- The right arm of a toy robot: it slopes forward from the shoulder, then reaches across to the hands. It does not move.
- Datum: the robot's middle plane, the upright seam plane between its front and rear halves, and the waist.
- Chest side: flat, 32.5 mm out. The front half has two slots, 5.3 × 0.58 mm, 7 mm ahead of the seam, 33.5 and 59.1 up, both sloped 45 degrees. The chest's front is 23.5 mm ahead, and the upright corner between side and front has a radius of 11.5 mm.
- The rear half slides on from behind after the arm is fixed, and passes inside whatever lies behind the seam.
- Hands: a channel that ends 23 mm out, centred 36 up. Inside, it is 20 mm high with 1.5 mm corners, and its front face lies 33.5 mm ahead.
- A child may lift the whole toy, 147 g, by this arm: 1.4 N.
- Indoors, one colour, 50,000 a year.

Since the arm is fixed and seen only from outside, it can be one hollow pressing, open toward the chest: DC01, 0.24 mm, blanked, drawn, trimmed and painted.

The upper arm is 18.6 mm across and slopes at 45 degrees, in line with the chest's slots. The forearm is 20 mm high and runs in to 20 mm from the middle, so 3 mm of it sits inside the hands' channel. The elbow turns on a 13 mm radius, and the outer edges have 1.5 mm. A ring and a low dome, 1.3 mm high, mark the shoulder.

The rim follows the chest's wall. Behind the seam it opens by up to 0.4 mm, to lead the rear half in. Two tabs, 5 mm wide, fold inside the chest with laps of 4 mm, to spread the pull when the toy hangs from its arm.

The model, in build123d:

```python
"""Right arm."""

import functools
import math
from build123d import *

TIN = 0.24
TAB_W, TAB_LAP, TAB_TIP_R = 3, 2.2, 1
TORSO_W, TORSO_D, TORSO_H = 65, 47, 75
TORSO_CORNER = 11.5
SHOULDER_Y, SHOULDER_Z, ARM_R, ARM_SLOPE = 3.9, 57.2, 9.3, 45
ARM_X, ARM_EDGE_R = 41, 1.5
ARM_TAB_Y, ARM_TAB_W, ARM_TAB_LAP = -7, 5, 4
ARM_FLARE = 0.4  # behind the seam the arm's rim opens by so much, to lead the rear shell in
BOSS_R, BOSS_RING_R, BOSS_RING_H, BOSS_DOME_R, BOSS_H = 7.3, 6.3, 0.5, 4.9, 1.3
FOREARM_X, FOREARM_Y, ELBOW_Y, ELBOW_R, WRIST_X = 41.5, -33.5, -14, 13, 20
FOREARM_Z, FOREARM_H = 36, 20


def tongue(width, length, t):
    """The rounded end of a tab: from the YZ plane along +X, lying on XY."""
    with BuildPart() as end:
        with BuildSketch() as outline:
            Rectangle(length, width, align=(Align.MIN, Align.CENTER))
            fillet(outline.vertices().group_by(Axis.X)[-1], TAB_TIP_R)
        extrude(amount=t)
    return end.part


def knee(width, t, bend, angle=90):
    """A bend that leaves XY along +Z, with its inner face on YZ, and turns toward +X."""
    with BuildPart() as piece:
        with BuildSketch():
            Rectangle(t, width, align=(Align.MAX, Align.CENTER))
        revolve(axis=Axis((bend, 0, 0), (0, 1, 0)), revolution_arc=angle)
    return piece.part


def tab(folded, rise=TIN, width=TAB_W, t=TIN, bend=TIN, lap=TAB_LAP):
    """A tab that leaves its piece along +Z with its inner face on YZ. Past the slot, at z = rise, it is folded toward +X."""
    with BuildPart() as piece:
        if not folded:
            add(Rot(0, -90, 0) * tongue(width, rise - bend + math.pi / 2 * (bend + t / 2) + lap, t))
        else:
            if rise > bend:
                Box(t, width, rise - bend, align=(Align.MAX, Align.CENTER, Align.MIN))
            add(Pos(0, 0, rise - bend) * knee(width, t, bend))
            add(Pos(bend, 0, rise) * tongue(width, lap, t))
    return piece.part


def root(origin, way, fold):
    """Where a tab starts: it leaves along way and is folded toward fold."""
    return Plane(origin=origin, z_dir=way, x_dir=fold).location


def arm_tab_roots(side):
    along = Vector(0, math.cos(math.radians(ARM_SLOPE)), math.sin(math.radians(ARM_SLOPE)))
    across = Vector(0, -along.Z, along.Y)
    roots = []
    for edge in (1, -1):
        wall = Vector(side * TORSO_W / 2, SHOULDER_Y, SHOULDER_Z) + across * edge * (ARM_R - TIN)
        roots.append(root(wall + along * ((ARM_TAB_Y - wall.Y) / along.Y), (-side, 0, 0), across * -edge))
    return roots


@functools.cache
def arm_form(inset, inner_x):
    """The left arm as a solid, inset from its skin, that runs in to inner_x."""
    elbow_z = FOREARM_Z - FOREARM_H / 2 + ARM_R + TIN
    elbow = (SHOULDER_Y - (SHOULDER_Z - elbow_z) / math.tan(math.radians(ARM_SLOPE)), elbow_z)
    middle = ((SHOULDER_Y + elbow[0]) / 2, (SHOULDER_Z + elbow[1]) / 2)
    with BuildPart() as upper:
        with BuildSketch(Plane.YZ.offset(inner_x)):
            SlotCenterPoint(middle, elbow, 2 * (ARM_R - inset))
        extrude(amount=ARM_X - inset - inner_x)
        fillet(upper.faces().sort_by(Axis.X)[-1].edges(), ARM_EDGE_R - inset)
        split(bisect_by=Plane.XZ.offset(-FOREARM_Y - ELBOW_R + 1.5), keep=Keep.BOTTOM)
        with BuildSketch(Plane(origin=(ARM_X - inset, SHOULDER_Y, SHOULDER_Z))):
            with BuildLine():
                crown = TangentArc((BOSS_H, 0), (BOSS_RING_H, BOSS_DOME_R), tangent=(0, 1))
                Polyline(crown @ 1, (BOSS_RING_H, BOSS_RING_R), (0, BOSS_R), (0, 0), crown @ 0)
            make_face()
        revolve(axis=Axis((0, SHOULDER_Y, SHOULDER_Z), (1, 0, 0)))
    with BuildPart() as form:
        with BuildSketch(Plane.XY.offset(FOREARM_Z)) as plan:
            with Locations((inner_x, FOREARM_Y + inset)):
                Rectangle(FOREARM_X - inset - inner_x, ELBOW_Y - FOREARM_Y - 2 * inset, align=Align.MIN)
            fillet(plan.vertices().group_by(Axis.X)[-1].sort_by(Axis.Y)[0], ELBOW_R - inset)
            fillet(plan.vertices().group_by(Axis.X)[-1].sort_by(Axis.Y)[-1], 2 * ARM_EDGE_R - inset)
        extrude(amount=FOREARM_H / 2 - inset, both=True)
        fillet(form.faces().filter_by(Axis.Z).edges().filter_by(lambda e: e.center().X > inner_x + 1), ARM_EDGE_R - inset)
        add(upper.part)
    return form.part


def make_left_arm(folded=True):
    with BuildPart() as arm:
        add(arm_form(0, WRIST_X))
        add(arm_form(TIN, WRIST_X), mode=Mode.SUBTRACT)
        with BuildSketch():
            RectangleRounded(TORSO_W, TORSO_D, TORSO_CORNER)
            back = SHOULDER_Y + ARM_R + 1
            Polygon((0, 0), (TORSO_W / 2, 0), (TORSO_W / 2 + ARM_FLARE, back), (0, back), align=None)
        extrude(amount=TORSO_H, mode=Mode.SUBTRACT)
        with Locations(*arm_tab_roots(1)):
            add(tab(folded, width=ARM_TAB_W, lap=ARM_TAB_LAP))
    return arm.part


folded = True

with BuildPart() as arm:
    add(make_left_arm(folded))
    mirror(about=Plane.YZ, mode=Mode.REPLACE)

result = arm.part
```
